A robot's tubular forearm has a service opening in its side. Design the lid.

Datum: centre of the opening on its flat seat; x along the arm toward the elbow, z outward.

- The seat lies 27 mm from the tube's axis. The opening is 96 mm long, and the corners at its ends, down at the seat, have an 8 mm radius.
- The tube's outside radius falls from 51 mm at the elbow end of the opening to 47 mm at the other.
- M3 threads at (24, ±35) and (−28, ±32).
- Inside, screw heads stand up to z = 5 at (24, ±23).
- The lid may stand at most 1 mm proud of the tube. People work beside it and may push on it with 100 N.
- Cardboard dust, no water. It comes off for service.
- Yearly need: 1,000.

The lid continues a tapering tube, so it is a curved shell, and 1,000 a year justify a mould. PC-ABS is tough enough for knocks and needs no paint.

The outside follows the tube 0.5 mm proud, which hides small differences between casting and moulding. The wall is 2.5 mm, and the arched section carries a push. At each end the lid is 0.4 mm shorter than the opening, and its lower corners are rounded to clear the 8 mm radii.

The four screws sit in wells with 3 mm floors, close to the seat, so short screws do. The wells are open toward the sides and drafted by 1.5°, so the mould opens straight without slides. Their inner walls stay clear of the screw heads at y = ±23. The end walls have a 1.25 mm radius inside. The gate is on a short rib over the opening, where its stub touches nothing.

CAD program (CadQuery, mm):

```python
"""Forearm hatch."""

import math
import cadquery as cq

CLEAR = {3: 3.4, 4: 4.5, 5: 5.5, 6: 6.6, 8: 9, 10: 11, 12: 14}

SEAM = 109  # where the link begins
OVERRUN = 8
FOREARM_ROOT_R = 55
FOREARM_TIP = (34.5, 475)
FOREARM_CURVE = 9000
SHELL, CAP_FLOOR, WELL_WALL, DRAFT = 2.5, 3, 2, 1.5
LUG_R = 6
HATCH_AT = cq.Location((-27, 0, -242), (0, 1, 0), -90)
HATCH_L, HATCH_PROUD, HATCH_GAP, HATCH_WELL, HATCH_R = 96, 0.5, 0.4, 3.5, 8
HATCH_SCREWS = ((24, 35), (24, -35), (-28, 32), (-28, -32))


def slot(at, r, z0, z1, length, draft=0):
    """A round-nosed block that runs outward from a screw along the x of "at", and widens upward by its draft."""
    ends = [(z, r + (z - z0) * math.tan(math.radians(draft))) for z in (z0, z1)]
    wires = [
        cq.Workplane("XY", origin=(0, 0, z))
        .moveTo(0, w)
        .radiusArc((-w, 0), -w)
        .radiusArc((0, -w), -w)
        .lineTo(length, -w)
        .lineTo(length, w)
        .close()
        .val()
        for z, w in ends
    ]
    return cq.Workplane(obj=cq.Solid.makeLoft(wires, True).moved(at))


def shell_sides(outside, room, screws, height, m, well):
    """The two sides of a moulded shell whose screws lie in open wells: the solid outside, and the room in it."""
    for at in screws:
        outside = outside.cut(slot(at, well, CAP_FLOOR, height, 30, DRAFT))
        room = room.cut(slot(at, well + WELL_WALL, -1, height, 30, DRAFT))
    holes = (
        cq.Workplane("XY")
        .pushPoints([at.toTuple()[0][:2] for at in screws])
        .circle(CLEAR[m] / 2)
        .extrude(2 * CAP_FLOOR, both=True)
    )
    return outside.cut(holes), room


def gate_rib(gate, height):
    return slot(gate, SHELL / 2 + 0.2, 0, height, 4, DRAFT / 2)


def hatch_screws(spots=HATCH_SCREWS):
    return [cq.Location((x, y, 0), (0, 0, 1), math.copysign(90, y)) for x, y in spots]


def hatch_gate():
    """On a short rib that overhangs the forearm's opening, so that the vestige touches nothing."""
    return hatch_screws()[2] * cq.Location((-LUG_R - 2, 0, 0))


def forearm_tube(wall=0):
    root, (tip_r, tip) = OVERRUN - SEAM, FOREARM_TIP
    return (
        cq.Workplane("XZ")
        .moveTo(0, root)
        .lineTo(FOREARM_ROOT_R - wall, root)
        .radiusArc((tip_r - wall, -tip), FOREARM_CURVE)
        .lineTo(0, -tip)
        .close()
        .revolve(360, (0, 0, 0), (0, 1, 0))
    )


def hatch_body(wall):
    end = HATCH_L / 2 - HATCH_GAP - wall
    tube = forearm_tube(wall - HATCH_PROUD).val().moved(HATCH_AT.inverse)
    body = (
        cq.Workplane("XZ")
        .polyline([(-end, 0), (end, 0), (end - 0.8, 30), (0.8 - end, 30)])
        .close()
        .extrude(60, both=True)
        .intersect(cq.Workplane(obj=tube))
    )
    if wall:
        body = (
            body.edges()
            .filter(lambda e: e.Center().z > 1 and abs(e.Center().x) > end - 1)
            .fillet(SHELL / 2)
        )
    return body


def make_hatch():
    outside, room = shell_sides(hatch_body(0), hatch_body(SHELL), hatch_screws(), 30, 3, HATCH_WELL)
    room = room.cut(gate_rib(hatch_gate(), 30))
    end, r = HATCH_L / 2 - HATCH_GAP, HATCH_R
    corner = (
        cq.Workplane("XZ")
        .moveTo(end + 2, 0)
        .lineTo(end + 1.5, r - 2)
        .lineTo(end - r + math.sqrt(r * r - 4), r - 2)
        .radiusArc((end - r, 0), r)
        .close()
        .extrude(50, both=True)
    )
    return outside.cut(room).cut(corner).cut(corner.rotate((0, 0, 0), (0, 0, 1), 180))


result = make_hatch()
```
